The sloping front of a combat robot needs a see-through cover on each side of its central arm: two a year, preferably one pattern.

Measure s up the slope from the line where the steel frame's outer face, carried on down past its blunt foot at s 6.6, would meet the floor plate, and y from the robot's centre line, in mm. The steel frame behind has M6 threads at s 17.6 and 219.8, y 118.5 and 322.5, mirrored on the other side. The arm's skin reaches y 88 and moves past the cover. The body's outside is at y 350. The roof cover starts at s 230.3.

A rival may push on the middle with 600 N. The robot is kept in an unheated store and fights in a warm hall, so allow for 30 °C of change.

Being clear and taking knocks points to polycarbonate; acrylic would crack more readily. A 6 mm sheet, treated as a beam over the 202 mm between screw rows, sees 6 × (600 × 202 / 4) / (259 × 6²) = 20 MPa, well below its yield of about 60 MPa.

The pane is a plain rectangle, 229.7 × 259 mm, cut on a router with its protective film on. It stops 3 mm from the arm and 0.3 mm from each end of the slope.

Four 8 mm holes take the M6 screws, each with an 18 mm washer under its head, which alone would barely cover the hole. Over 202 mm, 30 °C changes the length by about 0.4 mm, which the 1 mm of play round each screw absorbs. The holes are symmetrical across the width, so the same pane fits either side.

The model, in CadQuery:

```python
"""Wedge pane, lying on the frame's outer face at z = 0.

X is s; Y runs from the pane's middle, 220.5 mm from the robot's centre line.
"""

import math
import cadquery as cq


def tan(angle):
    return math.tan(math.radians(angle))


PLATE = 6.35  # quarter-inch stock for 6 mm plate
BASE_W = 700
BODY_H = 160
WEDGE = 44
NOSE_X = 5
RAIL = 22
STRIP = 16
PANE, PANE_GAP = 6, 0.3
PANE_HOLE = 8
KNUCKLE_X = NOSE_X + BODY_H / tan(WEDGE)
SLOPE_L = math.hypot(KNUCKLE_X - NOSE_X, BODY_H)
MITRE, WEDGE_FOOT = PLATE * tan(WEDGE / 2), PLATE / tan(WEDGE)
ARM_SLOT_Y = 91
WEDGE_PANE_W = BASE_W / 2 - ARM_SLOT_Y
WEDGE_PANE_SCREWS = [(s, y) for s in (WEDGE_FOOT + RAIL / 2, SLOPE_L - MITRE - STRIP / 2) for y in (-102, 102)]

result = (
    cq.Workplane("XY")
    .center(SLOPE_L / 2, 0)
    .rect(SLOPE_L - 2 * PANE_GAP, WEDGE_PANE_W)
    .center(-SLOPE_L / 2, 0)
    .pushPoints(WEDGE_PANE_SCREWS)
    .circle(PANE_HOLE / 2)
    .extrude(PANE)
)
```
